- Floor of a 230 kg field robot; carries battery and electronics, keeps mud out. 12 a year.
- Datum: middle of the robot, x along, y across.
- Body shell's inner faces: x ±513, y ±338, corners cut at 45° by about 100.
- Frame rails, 30 wide, lie on top at y ±150.
- Battery 300 x 230 passes up through the middle. Its tray hangs below on M4 at (0 and ±65, ±268); 20 kg at 5 g. Strap: M4 at (±170, 0).
- Steering housings, 60 diameter, at (±335, ±255). Around each, M8 stop screws at radius 50, 108° either side of outward.
- M20 cable glands: (±300, ±112).
- Skids: M4 at (±496, ±70), (±286, ±70).
- Electronics, M4 pairs along x, centre and pitch: (-110, ±215), (-388, 0) 162; (95, ±215), (-150, -302) 122; (0, -302) 112; (-150, 302) 102; (-190, 45) 52; (0, 302) 146; (140, 302) 96; (240, -110), (240, -20), (240, 89), (112, -302), (198, -302) 62.
- Boards: M3 at (385, ±58) ±(55, 40).

One flat plate can carry or clear everything on this list, so I cut it by laser from 4 mm S235. It welds to the rails, which stiffen it.

The thickness is set by the threads. M4 gets 4 mm, one diameter, so no nuts are needed under the floor. The worst screws carry the battery: 20 x 9.81 x 5 / 6 = 164 N each.

- Outline 1,025 x 675 with cut corners, 0.5 mm inside the shell, so the shell slides over it.
- Battery opening 304 x 234, which leaves 2 mm a side.
- 62 mm holes round the 60 mm steering housings. They only clear; the housings are located elsewhere.
- 9 mm holes for the stop screws and 20.5 for the glands.

The small holes are tapped in a jig, and the plate is powder coated with the welded frame.

CAD program (CadQuery, mm):

```python
"""Floor plate."""

import math
import cadquery as cq

HALF_LENGTH, HALF_WIDTH, CORNER_CUT = 515, 340, 100
SKIN = 2
TRAY_Y = 255
SKID_FRONT = 484
SKID_BACK = 300
PLATE = 4
BATTERY_L, BATTERY_W = 300, 230
STRAP_X = 170
BATTERY_PLAY = 2
TRAY_SCREWS = [(x, s * (TRAY_Y + 13)) for x in (-65, 0, 65) for s in (-1, 1)]
SKID_SCREWS = [(x, y) for x in (SKID_FRONT + 12, SKID_BACK - 14) for y in (-70, 70)]
UNITS = {  # bought boxes with two ears: length, width, height, sockets, and where they stand
    "Wheel driver": (150, 90, 36, 6, [(-110, -215), (-110, 215)]),
    "Converter 24 V": (110, 74, 32, 3, [(95, -215)]),
    "Converter 12 V": (110, 74, 32, 3, [(95, 215)]),
    "Computer": (150, 190, 60, 11, [(-388, 0)]),
    "Lift driver": (100, 50, 40, 5, [(0, -302)]),
    "Brake chopper": (110, 50, 40, 2, [(-150, -302)]),
    "Safety relay": (90, 45, 36, 5, [(-150, 302)]),
    "Inertial sensor": (40, 40, 22, 1, [(-190, 45)]),
    "Contactor": (50, 45, 58, 3, [(240, -110), (112, -302)]),
    "Precharge relay": (50, 45, 36, 3, [(198, -302)]),
    "Low-voltage fuse block": (134, 50, 32, 8, [(0, 302)]),
    "Radio receiver": (84, 45, 28, 5, [(140, 302)]),
    "Drive fuse block": (50, 130, 36, 8, [(240, -20)]),
    "Fuse box": (50, 84, 36, 5, [(240, 89)]),
}
EAR = 12
CONTROLLER_HOLES = [(u, v) for u in (-55, 55) for v in (-40, 40)]
CONTROLLER_AT = [(385, -58), (385, 58)]
WHEEL_X = 335
WHEEL_Y = 255
GLAND_X, GLAND_Y, GLAND_THREAD = 300, 112, 20  # where a wheel's cable passes the floor
STEER = 95
STOP_R = 50
STOP_PIN_D = 10
CLEAR = {3: 3.4, 4: 4.5, 5: 5.5, 6: 6.6, 8: 9}
CAP_HEAD = {3: 5.5, 4: 7, 5: 8.5, 6: 10, 8: 13}


def polar(r, angle):
    return r * math.cos(math.radians(angle)), r * math.sin(math.radians(angle))


def mirrored(half):
    """A symmetric outline from its half at positive first coordinates."""
    return half + [(-x, y) for x, y in reversed(half)]


def octagon(inset):
    l, w, c = HALF_LENGTH - inset, HALF_WIDTH - inset, CORNER_CUT - inset * (2 - math.sqrt(2))
    return mirrored([(l - c, -w), (l, c - w), (l, w - c), (l - c, w)])


def ear_holes(length):
    return [(s * (length + EAR) / 2, 0) for s in (-1, 1)]


CORNERS = [(x, y) for x in (-1, 1) for y in (-1, 1)]
STOP_LUGS = [polar(STOP_R, 90 + s * (STEER + 2 * math.degrees(math.asin((STOP_PIN_D + CAP_HEAD[8]) / 4 / STOP_R)))) for s in (1, -1)]  # screw heads that the leg's pin meets

wheels = [(x * WHEEL_X, y * WHEEL_Y) for x, y in CORNERS]
glands = [(x * GLAND_X, y * GLAND_Y) for x, y in CORNERS]
lugs = [(x * WHEEL_X + u, y * (WHEEL_Y + v)) for x, y in CORNERS for u, v in STOP_LUGS]
skids = [(s * x, y) for s in (-1, 1) for x, y in SKID_SCREWS]
straps = [(-STRAP_X, 0), (STRAP_X, 0)]
ears = [(x + u, y + v) for l, *_, places in UNITS.values() for x, y in places for u, v in ear_holes(l)]
controllers = [(x + u, y + v) for x, y in CONTROLLER_AT for u, v in CONTROLLER_HOLES]

battery_opening = (
    cq.Workplane("XY")
    .rect(BATTERY_L + 2 * BATTERY_PLAY, BATTERY_W + 2 * BATTERY_PLAY)
    .extrude(PLATE)
    .edges("|Z")
    .fillet(3)
)

result = (
    cq.Workplane("XY")
    .polyline(octagon(SKIN + 0.5))
    .close()
    .extrude(PLATE)
    .edges("|Z")
    .fillet(6)
    .cut(battery_opening)
    .faces(">Z")
    .workplane(origin=(0, 0, PLATE))
    .pushPoints(wheels)
    .hole(62)
    .pushPoints(glands)
    .hole(GLAND_THREAD + 0.5)
    .pushPoints(lugs)
    .hole(CLEAR[8])
    .pushPoints(TRAY_SCREWS + skids + straps + ears)
    .hole(4)
    .pushPoints(controllers)
    .hole(3)
)
```
